Both ends of a robot vacuum's brush roller need a part that closes the roller, carries its bearing and, at one end, takes the drive of up to 0.15 N m at 1,300 rpm. Distances run outward from the end face of the roller's core. The core has a hexagonal bore, 11 mm across flats, and six open slots between 8.6 and 11.9 mm from the axis, whose strips must not slide out. A 6 mm steel rod inside ends at −1 mm. The bearing, 6 × 13 × 5 mm, sits from 3 to 8 mm, in a fixed block that starts at 2.5 mm. The drive's slot is 2.7 mm wide, from 10.8 to 16 mm, and open below, so that the roller drops out. Hair gets everywhere. Yearly need: 200,000.

One moulding serves both ends; at the undriven end its tongue stays idle. Acetal is tough and holds a press fit.

- **Inward:** a hexagonal plug, 11.06 mm across flats and 10 mm long, presses into the core and carries the torque. Its 5.95 mm bore grips the last 5 mm of the rod, which ties both caps together.
- **At the face:** a flange 30 mm across and 2 mm thick covers the slots and keeps the strips in. It clears the bearing's block by 0.5 mm.
- **Outward:** a shoulder locates the bearing on a 6.02 mm journal. A tongue 2.5 mm thick and 5.8 mm wide ends at 15.5 mm, with 0.1 mm of play on each side of the drive's slot.

The tongue is the weakest section: 150 N mm / (0.25 × 5.8 × 2.5²) = 17 MPa in shear, which acetal stands.

A 2.6 mm core hole keeps the journal from sinking as it cools. The mould parts at the flange.

The part in build123d (millimetres):

```python
"""Roller cap. Plugs into the core, keeps the strips in, carries the bearing and ends in the driving tongue.
The origin lies on the axis in the roller's middle, and z points outward: the core's end face is at z = 128."""

import math
from build123d import *

DRAFT = 0.6  # degrees of mould draft
HEAD_HALF = 144
CORE_HALF = 128
ROLLER_AXLE = 6


def hull(*circles):
    """Counter-clockwise round circles (x, y, r), with tangents between them; r < 0 is a hollow corner."""

    def wire(inset=0, z=0):
        ring = [(Vector(x, y, z), r - inset) for x, y, r in circles]
        normals = []
        for (a, ra), (b, rb) in zip(ring, ring[1:] + ring[:1]):
            normals.append(math.atan2((b - a).Y, (b - a).X) - math.acos((ra - rb) / (b - a).length))
        spoke = lambda t: Vector(math.cos(t), math.sin(t))
        edges = []
        for k, (centre, r) in enumerate(ring):
            start, end = normals[k - 1], normals[k]
            sweep = (end - start) % math.tau if r > 0 else -((start - end) % math.tau)
            if abs(r) > 1e-6:
                edges.append(Edge.make_three_point_arc(*(centre + spoke(start + sweep * f) * r for f in (0, 0.5, 1))))
            after, r_after = ring[(k + 1) % len(ring)]
            edges.append(Edge.make_line(centre + spoke(end) * r, after + spoke(end) * r_after))
        return Wire(edges)

    return wire


def polygon(*points):
    """Through corners (x, y) or (x, y, radius)."""
    area = sum(a[0] * b[1] - b[0] * a[1] for a, b in zip(points, points[1:] + points[:1]))
    points = points if area > 0 else points[::-1]

    def wire(inset=0, z=0):
        circles = []
        for before, here, after in zip(points[-1:] + points[:-1], points, points[1:] + points[:1]):
            u, v = (Vector(here[:2]) - Vector(before[:2])).normalized(), (Vector(after[:2]) - Vector(here[:2])).normalized()
            turn = math.copysign(1, u.cross(v).Z)
            r = turn * max(here[2] - turn * inset, 0.2) if len(here) > 2 else 0
            centre = Vector(here[:2]) + Vector(-u.Y - v.Y, u.X + v.X) * ((inset + r) / (1 + u.dot(v)))
            circles.append((centre.X, centre.Y, r))
        return hull(*circles)(0, z)

    return wire


def rect(x0, x1, y0, y1, *r):
    return polygon((x0, y0, *r), (x1, y0, *r), (x1, y1, *r), (x0, y1, *r))


def disc(x, y, d):
    return lambda inset=0, z=0: Wire.make_circle(d / 2 - inset, Plane((x, y, z)))


def slope(degrees):
    return math.tan(math.radians(degrees))


def polar(r, degrees, about=(0, 0)):
    return about[0] + r * math.cos(math.radians(degrees)), about[1] + r * math.sin(math.radians(degrees))


def stack(outline, *levels):
    """A solid through (height, inset) levels of one outline."""
    return Solid.make_loft([outline(inset, z) for z, inset in levels], ruled=True)


def prism(outline, z0, z1, inset=0):
    return Solid.extrude(Face(outline(inset, z0)), (0, 0, z1 - z0))


def taper(outline, z0, z1, draft=DRAFT, inset=0):
    """True to size at z0, and narrower toward z1; wider if the draft is negative."""
    return stack(outline, (z0, inset), (z1, inset + abs(z1 - z0) * slope(draft)))


def pin(x, y, d, z0, z1):
    return prism(disc(x, y, d), z0, z1)


def cut(*tools):
    add(list(tools), mode=Mode.SUBTRACT)


CORE_AF = 11


def hexagon(flats):
    return [polar(flats / math.sqrt(3), 30 + 60 * k) for k in range(6)]


z = CORE_HALF
with BuildPart() as cap:
    add([taper(polygon(*hexagon(CORE_AF + 0.06)), z, z - 10), pin(0, 0, 30, z, z + 2), pin(0, 0, 8, z + 2, z + 3), pin(0, 0, 6.02, z + 3, z + 8), taper(disc(0, 0, 5.9), z + 8, z + 10.4)])
    add(taper(disc(0, 0, 5.8), z + 10.4, HEAD_HALF - 0.5) & taper(rect(-1.25, 1.25, -4, 4), z + 10, HEAD_HALF))
    cut(taper(disc(0, 0, 7.6), z - 11, z - 6), pin(0, 0, ROLLER_AXLE - 0.05, z - 7, z - 0.5), taper(disc(0, 0, 2.6), z - 1, z + 8.5))

result = cap.part
```
